The lift door of a 1,200 °C furnace needs a carrier for its insulating plug. Datum: middle of the door's lower front edge.

- Plug: soft fibre board that takes no thread, 8 N. Its body is 289 wide, 199 high and 31 mm deep, from 23 mm behind the datum and 4.5 above. A 250 x 160 mm nose follows, 10.5 mm above the body's lower edge. The seal pushes it forward with about 17 N.
- Door pan: 290 mm wide inside, from 1 to 212 mm high. Its sides run back to 55 mm behind the datum. Each side has slots for 4.2 mm screws, 9.5 long, at depth/height 8/66, 8/166, 15/103 and 15/197. They allow 2 mm of setting in depth.
- Air shutter: rubs with 8.5 N on a flat face 22 mm behind the datum, within 34 mm of the middle, at heights 43 to 67.
- Air bore: 12 mm, central, at height 55.

Cooling air rises in front of the carrier. We build 1,500 a year.

The plug takes no thread, so the tray has to grip it by its edges. I fold the tray from 1 mm stainless 304, cut by laser; that needs no tool of its own.

The top and bottom flanges run back and end in 9 mm lips. They form a channel 200 mm high and 31 mm deep, and the plug slides in from the side with 1 mm of play in height. The lower lip stops 3 mm short of the nose. The channel's ends stay open, because the pan's sides keep the plug in.

The side flanges turn the other way, 20 mm forward. The screws' tips then end in the cooling gap and not in the fibre. Each flange has four 3.2 mm pilot holes for the tapping screws.

Between the flanges the sheet stays flat, as the shutter's rubbing face, with a 12 mm hole in line with the plug's bore. The corners are notched, because two bends meet there.

The part in build123d (millimetres):

```python
"""Door tray. Heights count from the bench: the brief's datum lies at z = 190."""

from build123d import *

SHEET = 1
PILOT = 3.2
WALL_X = 146
TRAY_Y, TRAY_Z, PLUG_BODY = 23, (193, 395), 31
DOOR_FIXINGS = [(8, 256), (8, 356), (15, 293), (15, 387)]
INLET_Z = 245
INLET_D = 12
X, Y, Z = Vector(1, 0, 0), Vector(0, 1, 0), Vector(0, 0, 1)
SIDES = (-1, 1)
CUT = Mode.SUBTRACT


def facing(way, *points):
    """Places whose z axis points along way."""
    return [Plane(p, z_dir=way).location for p in points]


def outward(x, spots, sides=SIDES):
    """Places at (y, z) on the side faces, looking out."""
    return [place for s in sides for place in facing(X * s, *[(s * x, y, z) for y, z in spots])]


DOOR_SCREWS = outward(WALL_X, DOOR_FIXINGS)


def folded(plane, outline, span, t=SHEET, r=None):
    """Sheet that lies left of the outline, bent to an inner radius r, over a span along the plane's axis."""
    r, points = r or t, [Vector(p) for p in outline]
    ways = [(b - a).normalized() for a, b in zip(points, points[1:])]
    turns = list(zip(ways[:1] + ways, ways + ways[-1:]))
    inner = [p + Z.cross(a + b) * (t / (1 + a.dot(b))) for p, (a, b) in zip(points, turns)]
    start, end = (s * sum(plane.z_dir) for s in span)
    with BuildPart() as strip:
        with BuildSketch(plane.offset(start)) as section:
            Polygon(*points, *inner[::-1], align=None)
            for p, q, (a, b) in list(zip(points, inner, turns))[1:-1]:
                for corner, radius in zip((p, q), (r + t, r) if a.cross(b).Z > 0 else (r, r + t)):
                    fillet(section.vertices().sort_by_distance(corner)[0], radius)
        extrude(amount=end - start)
    return strip.part


def holes(places, d, depth=10):
    with Locations(*places):
        Cylinder(d / 2, depth, mode=CUT)


(low, high), x, plate, lip = TRAY_Z, WALL_X - SHEET, TRAY_Y - SHEET, TRAY_Y + PLUG_BODY + SHEET
with BuildPart() as tray:
    add(folded(Plane.YZ, [(lip, high - 9), (lip, high), (plate, high), (plate, low), (lip, low), (lip, low + 9)], (-x + 2 * SHEET, x - 2 * SHEET)))
    add(folded(Plane.XY, [(x, 3), (x, TRAY_Y), (-x, TRAY_Y), (-x, 3)], (low + 2 * SHEET, high - 2 * SHEET)))
    holes(DOOR_SCREWS, PILOT)
    holes(facing(Y, (0, TRAY_Y, INLET_Z)), INLET_D)

result = tray.part
```
